- Upper nose cover of a spraying drone.
- Datum: radar axis at the cover's top; y rearward, z up.
- Radar: 118 mm base, M4 threads at (±32.5, ±32.5), cable at y 36. Two brackets below carry it at x ±32.5, clamping the cover.
- Antennas: M12 studs at (±186, 59, 4), 56 mm bases.
- Camera bar: 202 × 32 mm, upright at y −74, z −20; screws at x ±60, cable in the middle.
- Posts with M4 threads end at (±100, 64, −18), leaning 7.5° forward.
- A front hatch fills x ±180 below z −69, narrowing to x ±81 at z −39.
- A tray meets the lower edge at z −154.
- Behind, the battery's plug reaches y 116.
- Lower down, the arms' upper hinge plates reach y 34 at z −107 to −101 as far out as x ±237, and come further forward beyond.
- Two 8 mm lock switches point outward at y 33, z −134 and end at x ±259, through notches in the cover's rear edge.
- Sun, hosing, chemicals. 30,000 a year.

A large thin shell with many exact seats at 30,000 a year means injection moulding. PC-ABS takes knocks and holds its shape better than polypropylene. But solvents in the spray can crack it where it is strained, round the screws first, and sun makes it brittle. So the material is a UV-stabilised PC-PBT, as used for car bumpers, which is as tough and stands both far better. It shrinks more in the mould, about 0.9% against 0.6%. Over the cover's width of 511 mm that is some 1.5 mm, so the mould is cut for this material from the start. The wall is 2.5 mm, but up to 3.4 mm in the backs of the antennas' turrets and 1.9 mm under the panel grooves.

The mould's direction is the main choice. The front flanks lean under by 7 to 18°, so a vertical draw would need slides. Drawn 25° forward of vertical, the same faces have 5° of draft or more. The rest then has to follow: the turrets that lift the antennas slope about 29° at the back, and the screw wells are cones with some 22° a side, so both still release.

Those wells reach down to the two posts, so short M4 screws hold the cover and their heads lie sunk. The radar's seat is flat, because the cover is squeezed there between radar and brackets and carries none of its weight. The rear edge is cut back round the battery's plug. Holes for screws, studs and cables are drilled after moulding, since they point in several directions.

The model, in build123d:

```python
"""Nose hood, moulded in UV-stabilised PC-PBT, drawn about the drone's own origin: the brief's datum lies at (0, -372, 779), with the same directions."""

import functools
import math
from collections import defaultdict
from build123d import *

DRAFT = 1.0
WALL = 2.5
CORNER_R = 1.2
CLEAR = {3: 3.4, 4: 4.5, 5: 5.5, 6: 6.6, 8: 9.0}
UP, DOWN = (0, 0, 1), (0, 0, -1)
SIDES = (1, -1)
CANT = 7.5  # the front beam, which carries the cover's posts, leans forward by this angle
FRONT_PIVOT = (0, -264, 655)
BEAM_Y = -42
BEAM_W = 56
BEAM_H = 52
BEAM_OUT = BEAM_Y - BEAM_W / 2
RADAR_Y = -372
RADAR_Z = 779
RTK_AT = (186, -313, 783)
HATCH_SEAM = [(180, 560), (176, 710), (121, 714), (81, 740)]
NOSE_RIM = [(62, 597), (112, 612), (195, 625), (300, 625)]  # X and Z of the covers' lower edge
PANEL_SEAM = [(91, -385), (91, -277), (158, -270)]  # the shoulders' panels are one moulding with the middle, and their seam is a groove
INTAKE, INTAKE_RAMP = [(48.5, 662), (94, 716), (78.5, 725), (48, 677)], ((0.37, -0.87, 0.32), (93, -449.5, 716))
BAR_Y, BAR_Z = -446, 759
FACE = [((0.16, -0.94, -0.31), (168, -420, 665)), ((0.17, -0.5, 0.85), (150, -433, 706)), ((0.03, 0, 1), (0, -300, 778)), ((0.86, -0.49, -0.13), (224, -362, 670)),
        ((0.72, -0.42, 0.55), (191, -429, 703)), ((1, -0.03, 0.03), (227, -340, 700)), ((0.8, -0.03, 0.6), (226, -320, 742)), ((0, 1, 0), (0, -200, 0)), (DOWN, (0, 0, 540))]
BEAK = [((0, -0.81, 0.59), (0, -496, 678)), ((0, -0.885, -0.465), (0, -496, 678)), ((0.62, -0.76, -0.2), (46, -496, 678)), ((0.5, -0.25, 0.83), (83, -454, 736)),
        ((0.57, -0.8, 0.21), (43, -496, 678)), ((0, -0.1, 1), (0, -454, 736)), ((0, 1, 0), (0, -385, 0)), (DOWN, (0, 0, 550)), ((1, 0, 0), (135, 0, 0))]
BROW = [(UP, (0, 0, RADAR_Z)), ((0, -1, 0), (0, BAR_Y, 0)), ((1, -0.03, 0.05), (94, -440, 750)), ((0.6, -0.02, 0.8), (92, -440, 770)), ((0, -0.3, 1), (0, -446, 775)),
        ((0.9, 0.25, 0.4), (92, -415, 765)), ((0, 1, 0), (0, -290, 0)), (DOWN, (0, 0, 712))]
EAR = [((0.5, -0.86, -0.15), (224, -363, 668)), ((1, -0.04, 0.04), (256, -340, 650)), ((0.05, -0.13, 1), (240, -345, 668)), ((0, 1, 0), (0, -300, 0)), (DOWN, (0, 0, 560)),
       ((0, -1, 0), (0, -372, 0))]
HOOD_POSTS = [(s * 100, -30) for s in SIDES]  # on the front beam
HOOD_POST_L, HATCH_POST_L, HATCH_POSTS = 85, 75, [(s * 168, 19) for s in SIDES]
RADAR_SCREW = 32.5
SENSOR_BLOCK = 12
FRONT = Location(FRONT_PIVOT, (CANT, 0, 0))


def ring_of(arcs):
    """A face from corners (start, middle or None, end), joined by straight lines."""
    edges = []
    for (start, middle, end), following in zip(arcs, arcs[1:] + arcs[:1]):
        if middle is not None:
            edges.append(Edge.make_three_point_arc(start, middle, end))
        if (following[0] - end).length > 1e-5:
            edges.append(Edge.make_line(end, following[0]))
    return Face(Wire(edges))


def outline(corners, inset=0.0):
    """A sketch from corners (x, y) or (x, y, radius), drawn in by inset."""
    if sum(a[0] * b[1] - a[1] * b[0] for a, b in zip(corners, corners[1:] + corners[:1])) < 0:
        corners = corners[::-1]
    arcs = []
    for before, here, after in zip(corners[-1:] + corners[:-1], corners, corners[1:] + corners[:1]):
        at = Vector(*here[:2])
        come, go = (at - Vector(*before[:2])).normalized(), (Vector(*after[:2]) - at).normalized()
        turn = math.atan2(come.cross(go).Z, come.dot(go))
        inward = Vector(-come.Y - go.Y, come.X + go.X).normalized()
        at += inward * inset / math.cos(turn / 2)
        if len(here) == 2:
            arcs.append((at, None, at))
            continue
        radius = math.copysign(max(here[2] - inset * math.copysign(1, turn), 0.3), turn)
        run = radius * math.tan(turn / 2)
        arcs.append((at - come * run, at + inward * radius * (1 / math.cos(turn / 2) - 1), at + go * run))
    return ring_of(arcs)


def rect(x0, x1, y0, y1, radius=0):
    return [(x, y, radius) if radius else (x, y) for x, y in ((x0, y0), (x1, y0), (x1, y1), (x0, y1))]


def centred(length, width, radius=0):
    return rect(-length / 2, length / 2, -width / 2, width / 2, radius)


def both_ways(corners, axis=0):
    """Half an outline and its mirror image."""
    return corners + [tuple(-v if k == axis else v for k, v in enumerate(c)) for c in corners[::-1] if c[axis]]


def slope(angle):
    return math.tan(math.radians(angle))


def prism(corners, z0, z1, draft=0.0, on=Plane.XY, inset=0.0):
    """A sketch extruded from z0 to z1, narrowing by the draft as it goes."""
    first = outline(corners, inset).moved(Location((0, 0, z0)))
    if not draft:
        return Solid.extrude(first, (0, 0, z1 - z0)).moved(on.location)
    last = outline(corners, inset + abs(z1 - z0) * slope(draft)).moved(Location((0, 0, z1)))
    return Solid.make_loft([first.outer_wire(), last.outer_wire()], ruled=True).moved(on.location)


def turned(profile, on=Plane.XY):
    """A profile of (radius, z) revolved about Z."""
    return Solid.revolve(outline(profile).moved(Plane.XZ.location), 360, Axis.Z).moved(on.location)


def join(*solids):
    add(list(solids))


def cut(*solids):
    add(list(solids), mode=Mode.SUBTRACT)


def keep(solid):
    add(solid, mode=Mode.INTERSECT)


def inside_corners(part, least=45):
    """The hollow edges of a piece at which its faces turn by that angle or more."""
    beside = defaultdict(list)
    for face in part.faces():
        for edge in face.edges():
            beside[edge].append(face)
    normals = {edge: [face.normal_at(edge @ 0.5) for face in faces] for edge, faces in beside.items() if len(faces) == 2}
    return [edge for edge, (one, other) in normals.items() if one.get_angle(other) > least and one.cross(other).dot(edge % 0.5) < 0]


def rounded_end(solid, radius, end=0):
    """A block with its lowest edges rounded, or with end -1 its highest."""
    return solid.fillet(radius, solid.edges().group_by(Axis.Z)[end])


def hole(at, along, d, depth, **more):
    return {"at": list(at), "along": list(along), "d": d, "depth": depth, **more}


def drill(holes):
    """Drilled, tapped and reamed holes, each with its drill point."""
    tools = []
    for h in holes:
        r, depth = h.get("ream", h["d"]) / 2, h["depth"]
        mouth = [(h["tap"] / 2, 0), (h["tap"] / 2, h["tap_depth"]), (r, h["tap_depth"])] if "tap" in h else [(r, 0)]
        if "countersink" in h:
            mouth = [(h["countersink"] / 2, 0), (r, h["countersink"] / 2 - r)]
        tools.append(turned([(0, 0), *mouth, (r, depth), (0, depth + 0.6 * r)], Plane(tuple(h["at"]), z_dir=tuple(h["along"]))))
    cut(*tools)


def faceted(facets, radius, inset=0.0):
    """The block that the facets and their mirror images bound, with rounded edges."""
    block = Solid.make_box(3000, 3000, 3000, Plane((-1500, -1500, -1500)))
    for (nx, ny, nz), (x, y, z) in facets:
        for s in SIDES if nx else (1,):
            block = block.split(Plane((s * x, y, z), z_dir=(s * nx, ny, nz)).offset(-radius), Keep.BOTTOM)
    return block.solid().offset_3d(None, radius - inset, kind=Kind.ARC)


def point(frame, *at):
    return (frame * Location(at)).position


def way(frame, *along):
    return point(frame, *along) - frame.position


FRONT_VIEW = Plane((0, 0, 0), x_dir=(1, 0, 0), z_dir=(0, -1, 0))  # sketches in X and Z, extruded toward -Y
SIDE_VIEW = Plane.YZ  # sketches in Y and Z, extruded along X


def pedestal(side, inset):
    """The turret under an RTK antenna, faired into the shoulder."""
    x, y, z = RTK_AT
    top = outline(rect(side * x - 26, side * x + 26, y - 26, y + 27, 25.9), inset).moved(Location((0, 0, z - inset)))
    foot = outline(rect(side * (x - 3) - 32, side * (x - 3) + 32, y - 36, y + 62, 31.9), inset).moved(Location((0, 0, z - 62 - inset)))
    turret = Solid.make_loft([foot.outer_wire(), top.outer_wire()], ruled=True)
    return rounded_end(turret, CORNER_R, -1) if inset else turret


def screw_wells(inset):
    """Conical wells whose floors lie on the cover posts."""
    well = lambda depth: [(0, WALL - inset), (4.6 + inset * 0.7, WALL - inset, CORNER_R), (4.6 + inset * 1.1 + depth * 0.4, WALL + depth), (0, WALL + depth)]
    return ([turned(well(30), Plane(FRONT * Location((*at, BEAM_H / 2 + HOOD_POST_L)))) for at in HOOD_POSTS]
            + [turned(well(30), Plane(FRONT * Location((x, BEAM_Y - BEAM_W / 2 - HATCH_POST_L, z), (90, 0, 0)))) for x, z in HATCH_POSTS])


def intake(inset):
    """The ramp that leads the air down to a slit in the hatch; it goes when the hatch's zone is cut from the hood."""
    normal, at = INTAKE_RAMP
    return prism(INTAKE, 500, 430, DRAFT, FRONT_VIEW, -inset - 0.8).split(Plane(at, z_dir=normal).offset(-inset), Keep.TOP)


def groove(facet, start, end):
    """A V-groove on a facet, between two places in plan."""
    plane = Plane(facet[1], z_dir=facet[0])
    a, b = (plane.intersect(Axis((*at, 0), UP)) for at in (start, end))
    return prism([(-0.6, 0), (0.4, 1), (0.4, -1)], 0, (b - a).length, on=Plane(a, x_dir=plane.z_dir, z_dir=b - a))


def both_sides(solids):
    return solids + [solid.mirror(Plane.YZ) for solid in solids]


@functools.cache
def nose_body(inset=0.0):
    with BuildPart() as nose:
        join(faceted(FACE, 7, inset), faceted(BEAK, 4, inset))
        join(faceted(BROW, 4, inset))
        join(faceted(EAR, 5, inset))
        join(*[pedestal(s, inset) for s in SIDES])
        if not inset:
            fillet(inside_corners(nose.part, 8), CORNER_R)
        cut(*screw_wells(inset), *both_sides([intake(inset)]))
        if inset:
            fillet([edge for edge in nose.edges().filter_by(GeomType.ELLIPSE) if edge.is_closed], CORNER_R)  # the roots of the screw wells
        else:
            cut(*both_sides([groove(facet, *PANEL_SEAM[k:k + 2]) for facet, k in ((FACE[1], 0), (FACE[2], 0), (FACE[2], 1))]))
    return nose.part


@functools.cache
def nose_shell():
    return nose_body() - nose_body(WALL)


def above_rim(drop=0.0):
    return prism(both_ways([(x, z - drop) for x, z in NOSE_RIM] + [(300, 1200)]), 100, 800, on=FRONT_VIEW)


def hatch_zone(gap=0.0):
    return prism(both_ways(HATCH_SEAM), 385, 600, DRAFT, FRONT_VIEW, gap)


RADAR_SCREWS, RADAR_LEAD = centred(2 * RADAR_SCREW, 2 * RADAR_SCREW), 36
BAR_SCREWS = [(s * 60, BAR_Z) for s in SIDES]
HOOD_HOLES = ([hole((x, RADAR_Y + y, RADAR_Z + 1), DOWN, CLEAR[4], 6) for x, y in RADAR_SCREWS] + [hole((0, RADAR_Y + RADAR_LEAD, RADAR_Z + 25), DOWN, 22, 30)]
              + [hole((s * RTK_AT[0], RTK_AT[1], RTK_AT[2] + 1), DOWN, 12.5, 6) for s in SIDES]
              + [hole((x, BAR_Y - 1, z), (0, 1, 0), 3.4, 6) for x, z in BAR_SCREWS] + [hole((0, BAR_Y - 1, BAR_Z), (0, 1, 0), 16, 6)]
              + [hole(point(FRONT, s * 260, BEAM_OUT - SENSOR_BLOCK / 2, 0), (-s, 0, 0), 11, 18) for s in SIDES]
              + [hole(point(FRONT, *at, BEAM_H / 2 + HOOD_POST_L + 4), way(FRONT, *DOWN), CLEAR[4], 6) for at in HOOD_POSTS])


def hood_zone():
    with BuildPart() as zone:
        join(above_rim())
        cut(hatch_zone())
        cut(prism([(-334, 560), (-343, 690), (-244, 704), (-246, 1300), (0, 1300), (0, 560)], -400, 400, on=SIDE_VIEW))  # clears the hinge plates
        cut(prism(both_ways([(70, -296), (125, -230)]), 700, 1300))  # clears the battery's plug
    return zone.part


with BuildPart() as hood:
    join(nose_shell())
    keep(hood_zone())
    drill(HOOD_HOLES)

result = hood.part
```
